Joins a ball nut inside a rail to the carriage above. Datum: screw axis, mid-carriage; x along, z up.

- Nut: 40 mm body; 62 mm flange, 48 mm across flats, seating at x +30.5; six M6 screws on a 51 mm circle; grease port on top at x 0.
- Rail: cavity 64 high, 50 wide; slot 14 wide; top at z 40.
- Carriage: channel 32 wide, roof z 59. Slits 4.5 high at z 51 run out to M8 grub screws at y ±22, which push lengthwise from both ends.
- A 20 mm cover strip passes over: underside z 54.3 to x ±35, down to z 38.8 by x ±93. Two rests, 5 x 18 x 3 mm, carry it at x ±32.5.
- Strip guides hook on 5 mm pins at x ±72, z 53.
- Grease enters by an M6 tube from +y, z 45.5.
- Thrust 2150 N. 200 a year.

Barrel, neck and head share one section, so it is extruded in 6061-T6 and milled where it fits.

The barrel is 61 mm long, bored 40 mm, with M6 threads 15 mm deep in its face. A 12 mm web passes the 14 mm slot. The head above is 168 mm long.

Thrust acts 51 mm below the carriage's grip: 2150 x 0.051 = 110 N m. Two ears, 132 mm long, carry it on their faces as about 830 N at each end. They are 4.44 mm thick for the 4.5 mm slits, and the sides above them are 31.9 mm apart for the 32 mm channel, so form places the nut. The grub screws press on the ears' ends and take only thrust.

The strip's track is 21 mm wide at z 53.8, with 22° ramps that stay below the strip, and shallow pockets for two rests. Beyond x ±64 the head is open between its cheeks, where the pins cross. The ears stop for 14 mm at mid-length to let the grease tube in.

CAD program (FreeCAD, mm):

```python
"""Nut holder."""

import math
import FreeCAD as App
import Part
from FreeCAD import Vector

PITCH = {4: 0.7, 6: 1, 8: 1.25, 10: 1.5}  # ISO coarse threads
CORE = {4: 3.3, 6: 5, 8: 6.8, 10: 8.5}  # their tap drills
DRILL_POINT = 140
LEAD_IN = 0.5  # chamfer of bores, holes and shaft ends
EDGE = 0.3  # chamfer of tapped and small holes
DIE_R = 0.5  # least corner of an extrusion
SLIDE_FIT = 0.06
PIN_PRESS = 0.02  # the hole of a pressed m6 pin is reamed so much under size
ROOM = 0.5  # play, each way, where the tolerances of several extrusions add up
CHANNEL_W = 32
GRUB_Y = 22
GRUB_Z = 51
GRUB_SLIT = 4.5
RAIL_W = 80
CAVITY_R = 3
BED_DEEP = 1.2
NUT_D = 40
NUT_L = 85
FLANGE_D = 62
FLANGE_W = 48
FLANGE_T = 12
FLANGE_PCD = 51
FLANGE_ANGLES = (45, 90, 135, 225, 270, 315)
FLANGE_M = 6
FLANGE_DEEP = 15
BARREL_L, WEB_W, WEB_R = NUT_L - 2 * FLANGE_T, 12, 1  # the nut lies in the carriage's middle
HOLDER_L, HOLDER_W, HOLDER_LOW, HOLDER_TOP = 168, CHANNEL_W - 2 * ROOM, 41, 58  # its head
LAND_PLAY = 0.1
LAND_W = CHANNEL_W - LAND_PLAY  # the head's milled sides above the ears, which place it across
EAR_L, EAR_Y, EAR_T, EAR_R, EAR_TIP = 132, GRUB_Y + 2.5, GRUB_SLIT - SLIDE_FIT, 2.5, 1.5  # the ears' faces bear the thrust's moment, their ends the thrust
EAR_GAP = 14  # where the grease tube passes
TRACK_W, TRACK_Z, TRACK_R = 21, 53.8, 3.5  # the strip's way over it
RAMP_FROM, RAMP_TO, RAMP_ANGLE = 35, 64, 22  # the ramps stay clear of the strip
KEY_L, KEY_W, KEY_T, KEY_PLAY, KEY_X = 18, 5, 3, 0.4, 32.5  # two keys carry it
PIN_D = 5
PIN_X = 72
PIN_Z = 53
GREASE_Z = 45.5
PLUG_M = 4
PLUG_DEEP = 5.3
NIPPLE_M = 6
TUBE_DEEP = 9.5
STRIP_Z = RAIL_W / 2 - BED_DEEP
WAVE_R = 58
WAVE_ANGLE = 30
WAVE_RISE = 2 * WAVE_R * (1 - math.cos(math.radians(WAVE_ANGLE)))
SIDES = (-1, 1)
X, Y, Z = Vector(1, 0, 0), Vector(0, 1, 0), Vector(0, 0, 1)


def polar(radius, angle):
    return radius * math.cos(math.radians(angle)), radius * math.sin(math.radians(angle))


def drill_tip(d):
    return d / 2 / math.tan(math.radians(DRILL_POINT / 2))


def drilled_depth(m, deep):
    """Depth, at full diameter, of the tap drill under a thread of that depth."""
    return deep + 1.6 * PITCH[m]


def stepped_hole(place, normal, *steps, lead_in=LEAD_IN, point=True):
    """A hole of (diameter, depth) steps below a place, with a chamfered mouth and the drill's point."""
    radius, top = steps[0][0] / 2, lead_in
    outline = [(0, 0)] + [(radius + lead_in, 0)] * bool(lead_in)
    for d, deep in steps:
        outline += [(d / 2, -top), (d / 2, -deep)]
        top = deep
    outline.append((0, -top - drill_tip(steps[-1][0]) * point))
    section = Part.Face(Part.makePolygon([Vector(r, 0, z) for r, z in outline + outline[:1]]))
    hole = section.revolve(Vector(0, 0, 0), Z, 360)
    hole.Placement = App.Placement(place, App.Rotation(Z, normal))
    return hole


def tapped_hole(place, normal, m, deep, drilled=None, lead_in=EDGE):
    return stepped_hole(place, normal, (m, deep), (CORE[m], drilled or drilled_depth(m, deep)), lead_in=lead_in)


def rounded_box(length, width, height, centre, radius, axis):
    """A box whose edges along the axis are rounded."""
    box = Part.makeBox(length, width, height, centre - Vector(length / 2, width / 2, height / 2))
    return box.makeFillet(radius, [e for e in box.Edges if abs(e.tangentAt(e.FirstParameter).dot(axis)) > 0.99])


def barrel_section():
    """The flange's outline with the web, at the barrel's rear end."""

    def at(y, z):
        return Vector(-BARREL_L / 2, y, z)

    def line(start, end):
        return Part.LineSegment(at(*start), at(*end)).toShape()

    def arc(side, centre, radius, start, end):
        ways = [polar(radius, a) for a in (start, (start + end) / 2, end)]
        return Part.Arc(*[at(side * (centre[0] + y), centre[1] + z) for y, z in ways]).toShape()

    r = FLANGE_D / 2
    corner_angle = math.degrees(math.acos((FLANGE_W / 2 - CAVITY_R) / (r - CAVITY_R)))
    web_angle = math.degrees(math.acos((WEB_W / 2 + WEB_R) / (r + WEB_R)))
    corner_y, corner_z = polar(r - CAVITY_R, corner_angle)
    web_y, web_z = polar(r + WEB_R, web_angle)

    def flank(side):
        """One side's edges, from the bottom up."""
        return [
            arc(side, (corner_y, -corner_z), CAVITY_R, -corner_angle, 0),
            line((side * FLANGE_W / 2, -corner_z), (side * FLANGE_W / 2, corner_z)),
            arc(side, (corner_y, corner_z), CAVITY_R, 0, corner_angle),
            arc(side, (0, 0), r, corner_angle, web_angle),
            arc(side, (web_y, web_z), WEB_R, 180 + web_angle, 180),
            line((side * WEB_W / 2, web_z), (side * WEB_W / 2, HOLDER_LOW)),
        ]

    bottom = arc(1, (0, 0), r, 180 + corner_angle, 360 - corner_angle)
    top = line((WEB_W / 2, HOLDER_LOW), (-WEB_W / 2, HOLDER_LOW))
    return Part.Face(Part.Wire([bottom, *flank(1), top, *flank(-1)[::-1]]))


def key_slot(x):
    z = STRIP_Z + WAVE_RISE - KEY_T
    r = (KEY_W + KEY_PLAY) / 2
    y = (KEY_L + KEY_PLAY) / 2 - r
    edges = [
        Part.LineSegment(Vector(x + r, -y, z), Vector(x + r, y, z)).toShape(),
        Part.Arc(Vector(x + r, y, z), Vector(x, y + r, z), Vector(x - r, y, z)).toShape(),
        Part.LineSegment(Vector(x - r, y, z), Vector(x - r, -y, z)).toShape(),
        Part.Arc(Vector(x - r, -y, z), Vector(x, -y - r, z), Vector(x + r, -y, z)).toShape(),
    ]
    return Part.Face(Part.Wire(edges)).extrude(Vector(0, 0, KEY_T))


head_h = HOLDER_TOP - HOLDER_LOW
head_z = (HOLDER_LOW + HOLDER_TOP) / 2
land_h = HOLDER_TOP - GRUB_Z

barrel = barrel_section().extrude(Vector(BARREL_L, 0, 0))  # the barrel is shorter than the head
head = rounded_box(HOLDER_L, HOLDER_W, head_h, Vector(0, 0, head_z), DIE_R, X)
ears = rounded_box(HOLDER_L, 2 * EAR_Y, EAR_T, Vector(0, 0, GRUB_Z), EAR_TIP, X)
lands = rounded_box(HOLDER_L, LAND_W, land_h, Vector(0, 0, GRUB_Z + land_h / 2), DIE_R, X)
holder = head.multiFuse([ears, lands, barrel]).removeSplitter()

cutters = []
for side in SIDES:  # and so are the ears
    for end in SIDES:
        centre = Vector(end * HOLDER_L / 2, side * (HOLDER_W + HOLDER_L - EAR_L) / 2, head_z)
        cutters.append(rounded_box(HOLDER_L - EAR_L, HOLDER_L - EAR_L, head_h, centre, EAR_R, Z))
    centre = Vector(0, side * (HOLDER_W + EAR_Y) / 2, head_z)
    cutters.append(rounded_box(EAR_GAP, EAR_Y, head_h, centre, EAR_R, Z))

# the strip's track, with a ramp at each end
foot = TRACK_Z - (HOLDER_L / 2 - RAMP_FROM) * math.tan(math.radians(RAMP_ANGLE))
half = [(RAMP_FROM, TRACK_Z), (HOLDER_L / 2, foot), (HOLDER_L / 2, HOLDER_TOP)]
track = half + [(-x, z) for x, z in half[::-1]]
track = Part.makePolygon([Vector(x, -TRACK_W / 2, z) for x, z in track + track[:1]])
cutters.append(Part.Face(track).extrude(Vector(0, TRACK_W, 0)))
for end in SIDES:
    centre = Vector(end * HOLDER_L / 2, 0, head_z)
    cutters.append(rounded_box(HOLDER_L - 2 * RAMP_TO, TRACK_W, head_h, centre, TRACK_R, Z))

for end in SIDES:
    cutters.append(key_slot(end * KEY_X))
for end in SIDES:
    place = Vector(end * PIN_X, HOLDER_W / 2, PIN_Z)
    cutters.append(stepped_hole(place, Y, (PIN_D - PIN_PRESS, HOLDER_W), lead_in=EDGE, point=False))
cutters.append(stepped_hole(Vector(BARREL_L / 2, 0, 0), X, (NUT_D, BARREL_L), point=False))
for a in FLANGE_ANGLES:
    cutters.append(tapped_hole(Vector(BARREL_L / 2, *polar(FLANGE_PCD / 2, a)), X, FLANGE_M, FLANGE_DEEP))
# grease way: in from the side, and down to the nut
cutters.append(tapped_hole(Vector(0, HOLDER_W / 2, GREASE_Z), Y, NIPPLE_M, TUBE_DEEP, HOLDER_W / 2))
cutters.append(tapped_hole(Vector(0, 0, TRACK_Z), Z, PLUG_M, PLUG_DEEP, TRACK_Z - NUT_D / 2 + 1, lead_in=0))

for cutter in cutters:
    holder = holder.cut(cutter)

result = holder.removeSplitter()
Part.show(result)
```
